- Job: close the end bay of a satellite's side face and let the air out of the body during ascent, through at least 40 mm².
- Positions from the body's centre, x along and z across.
- It lies on a flat frame face between two rails at z ±41.5, an end plate whose rim is at x -157 and a cover that begins at x -123.7.
- The frame has M2 threads at (-148, -37.5), (-148, 37.5) and (-130, -37.5).
- Behind it the frame is open for air from x -144 to -125 and from z 27 to 37.
- Carries only its own weight at 40 g. Vacuum and direct sun.
- Four a year.

With only its own weight to hold, this is a flat plate of 1 mm 5052, laser-cut, tumbled and painted. It measures 32.5 x 82.6 mm, with 0.2 mm of gap at the rails and the end plate and 0.6 mm at the cover, so it lifts out without disturbing them. The corners have a 1 mm radius.

The vent is a slot of 17 x 3 mm with rounded corners, about 50 mm² against the 40 asked. It lies wholly over the frame's opening, 1 mm inside it at both ends, so the frame covers none of it. I keep it narrow and near the edge, which leaves the rest of the plate closed. Three 2.2 mm holes take the M2 screws. The corner beside the vent has no thread below it and stays unscrewed.

The part in FreeCAD (millimetres):

```python
"""Hatch."""

import FreeCAD as App
import Part
from FreeCAD import Vector

SIDE = 100
RAIL = 8.5
RAIL_IN = SIDE / 2 - RAIL
COVER = 1
BODY_START = -157
SEAM_X, SEAM = -124, 0.6
HATCH_SCREWS = [(-148, -37.5), (-148, 37.5), (-130, -37.5)]
VENT = (-143, -126, 33.8, 36.8)
CLEAR = {2: 2.2, 2.5: 2.7, 3: 3.4}


def patch(x0, x1, y0, y1, r):
    """A plate between its sides, with rounded corners."""
    plate = Part.makeBox(x1 - x0, y1 - y0, COVER, Vector(x0, y0, 0))
    corners = [e for e in plate.Edges if e.BoundBox.ZLength > COVER / 2]
    return plate.makeFillet(r, corners)


def discs(spots, d):
    return [Part.makeCylinder(d / 2, COVER, Vector(x, y, 0)) for x, y in spots]


hatch = patch(BODY_START + 0.2, SEAM_X - SEAM / 2, 0.2 - RAIL_IN, RAIL_IN - 0.2, 1)
hatch = hatch.cut([patch(*VENT, 1.2)] + discs(HATCH_SCREWS, CLEAR[2]))

result = hatch
Part.show(result)
```
